- Drives one side of a survey boat of about 27 kg. Seen from astern it turns anticlockwise to push ahead, at 5,300 rpm; it also runs in reverse.
- Torque 1.3 N m, 1.6 at peak. About 95 N of thrust at rest, and a boat speed of 5 m/s.
- Datum: the aft face of the motor's rotating cup, forward positive. The cup is 49.9 mm across and 54 long. A fixed flange, 55 mm across, begins at 56.
- On the cup's aft face: a shaft head 11 mm across, two 5.5 mm drive pins at radius 16, and, at right angles to them, two 4 mm water holes at the same radius. A tail cone, 55 mm across, follows.
- The surrounding duct has an 88 mm bore. A removable grille ends at 16; fixed arms begin at 62.
- Silty water, weed, small gravel. Replaced on the bank, sliding off astern.
- 150 a year; a small hard tool is affordable.

A replaceable part with curved blades suits moulding. Glass-filled nylon is stiff and doesn't corrode.

The hub is a sleeve over the cup, 55 mm across at the blades and about 2 mm thick there. Inside and outside have 0.75 degrees of draft. Its 3 mm floor takes the two pins in 5.7 mm holes: at 1.6 N m each pin carries 50 N, or 3 MPa.

Three left-handed blades reach 85 mm, leaving 1.5 mm to the duct. A pitch of 95 mm runs 8.4 m/s at 5,300 rpm, which leaves slip above 5 m/s. Seen along the axis the blades don't overlap, so the mould can open straight.

They thin from about 4.2 mm at the hub to 3 at the tip. Bending at the root is only about 6 MPa; the rest is for gravel. Roots are rounded at R1. Two 4 mm holes continue the cup's water passages.

CAD program (CadQuery, mm):

```python
"""Port propeller. z runs forward; the brief's datum, the cup's aft face, lies at z = -62."""

import math
import cadquery as cq

HUB_D, PROP_D, PROP_PITCH, BLADES, BLADE_TURN, BLADE_Z, PROP_DRAFT = 55, 85, 95, 3, 60, -26, 0.75
BLADE_ROWS = [(23, 28, 4.4), (30, 33, 4), (37, 35, 3.5), (44, 28, 2.8)]  # radius, chord, thickness
BLADE_ROOT_R, HUB_CROWN_R = 1, 12  # half the hub's wall; the blend between the hub's two drafts
TAIL_SCREW_R = 16
FLOOD_HOLE = 4
SLEEVE_HOLE = 5.7
CUP_D = 50
CUP_FRONT = -8
CUP_BACK = -62
SHAFT_HEAD = 11
PROP_END = 3


def sin(a):
    return math.sin(math.radians(a))


def cos(a):
    return math.cos(math.radians(a))


def tan(a):
    return math.tan(math.radians(a))


def polar(r, a):
    return r * cos(a), r * sin(a)


def outline(*corners):
    """A closed sketch through corners (u, v); a third number rounds that corner."""
    points = [c[:2] for c in corners]
    sketch = cq.Sketch().polygon(points + points[:1])
    for u, v, size in (c for c in corners if len(c) > 2):
        sketch = sketch.reset().vertices(cq.selectors.NearestToPointSelector((u, v, 0))).fillet(size)
    return sketch.reset()


def turned(*corners):
    """The outline through corners (radius, z), revolved about the z axis."""
    return cq.Workplane("XZ").placeSketch(outline(*corners)).revolve(360, (0, 0, 0), (0, 1, 0))


def blade_plane(r):
    """A blade's section at the radius r, x along its chord."""
    slope = math.degrees(math.atan(PROP_PITCH / (2 * math.pi * r)))
    return cq.Plane((r, 0, BLADE_Z), (0, *polar(1, slope)), (1, 0, 0))


def make_starboard_propeller():
    """Three right-handed blades of even pitch on a sleeve that fits over the rotor cup, drafted both ways from the blades."""
    sections = [
        cq.Workplane(blade_plane(r)).ellipse(chord / 2, thick / 2, rotation_angle=180).val()
        for r, chord, thick in BLADE_ROWS
    ]
    blade = cq.Workplane(obj=cq.Solid.makeLoft(sections))

    back, front, seat = CUP_BACK - PROP_END, CUP_FRONT + 1, CUP_D / 2 + 0.05
    aft_rim, fore_rim = ((HUB_D / 2 - abs(z - BLADE_Z) * tan(PROP_DRAFT), z) for z in (back, front))
    propeller = turned((0, back), aft_rim, (HUB_D / 2, BLADE_Z, HUB_CROWN_R), fore_rim, (0, front))
    for i in range(BLADES):
        propeller = propeller.union(blade.rotate((0, 0, 0), (0, 0, 1), BLADE_TURN + i * 360 / BLADES))
    propeller = (
        propeller.edges("%BSPLINE")
        .filter(lambda e: math.hypot(e.positionAt(0.5).x, e.positionAt(0.5).y) < HUB_D / 2 + 0.1)
        .fillet(BLADE_ROOT_R)
    )
    propeller = propeller.intersect(cq.Workplane("XY").circle(PROP_D / 2).extrude(100, both=True))

    cup = turned((0, CUP_BACK), (seat, CUP_BACK, 0.8), (seat + (front - CUP_BACK) * tan(PROP_DRAFT), front), (0, front))
    holes = (
        cq.Workplane("XY", origin=(0, 0, back))
        .circle(SHAFT_HEAD / 2 + 0.5)
        .pushPoints([(TAIL_SCREW_R, 0), (-TAIL_SCREW_R, 0)])
        .circle(SLEEVE_HOLE / 2)
        .pushPoints([(0, TAIL_SCREW_R), (0, -TAIL_SCREW_R)])
        .circle(FLOOD_HOLE / 2)
        .extrude(front - back)
    )
    return propeller.cut(cup).cut(holes)


result = make_starboard_propeller().mirror("XZ")
```
